High voltage reaches a tungsten needle through a coil spring, and a small part must link the two. The needle is 1 mm in diameter and 10 mm long. Taking its blunt end as zero, the spring, 3 mm outside, presses at 0.8 mm behind it with 1.4 N. In front of zero, a moulded plastic boss of 4.6 mm diameter surrounds needle and link and has to keep both in place.

Air at 0.5 MPa acts on the link's back, and the front is near ambient. The cartridge is pushed in and pulled out many times in dry air or nitrogen. Yearly need: 24,000.

Tungsten can't easily be soldered or headed, so I crimp a turned sleeve on its blunt end. Phosphor bronze takes the crimp without cracking and conducts well; nickel keeps the contact face clean.

The bore is drilled to 1.05 mm, and grips 3.3 mm of needle once the crimp has closed it. A 1 mm bore would leave the 1 mm needle no clearance to slide in. The 2.2 mm outside leaves 1.2 mm of plastic round it in the boss.

A 4 mm head, 0.8 mm thick, gives the 3 mm spring 0.5 mm of margin all round. The head also bears on the back of the boss. Air adds 0.5 × 12.6 = 6.3 N to the spring's 1.4 N, and this 7.7 N presses the head forward against the plastic.

Against a backward pull, a waist of 1.7 mm diameter and 0.9 mm length fills with plastic during moulding. It leaves a 0.325 mm wall round the 1.05 mm bore.

CAD program (build123d, mm):

```python
"""Contact tube. Crimped on the needle; its waist keys it in the plastic boss, and its head meets the spring.

z points toward the needle's tip; the needle's blunt end is at z = -2.5 (TAIL_Z).
"""

from build123d import *

NEEDLE_D = 1
NEEDLE_L = 10
TIP_Z = 7.5
TAIL_Z = TIP_Z - NEEDLE_L
TUBE_D, TUBE_TOP, TUBE_HEAD, WAIST_D, WAIST_Z, WAIST_L = 2.2, 0.8, 4, 1.7, -1.7, 0.9
SPRING_X = 3.3
BORE_PLAY = 0.05  # lets the needle slide in; the crimp closes it


def turned(*points):
    """A solid of revolution about z from (radius, z) points."""
    with BuildPart() as body:
        with BuildSketch(Plane.XZ):
            Polygon(*points, align=None)
        revolve(axis=Axis.Z)
    return body.part


r, head, waist, bore = TUBE_D / 2, TUBE_HEAD / 2, WAIST_D / 2, (NEEDLE_D + BORE_PLAY) / 2

result = turned((0, -SPRING_X), (head, -SPRING_X), (head, TAIL_Z), (r, TAIL_Z), (r, WAIST_Z), (waist, WAIST_Z), (waist, WAIST_Z + WAIST_L),
              (r, WAIST_Z + WAIST_L), (r, TUBE_TOP), (bore, TUBE_TOP), (bore, TAIL_Z), (0, TAIL_Z - 0.3))
```
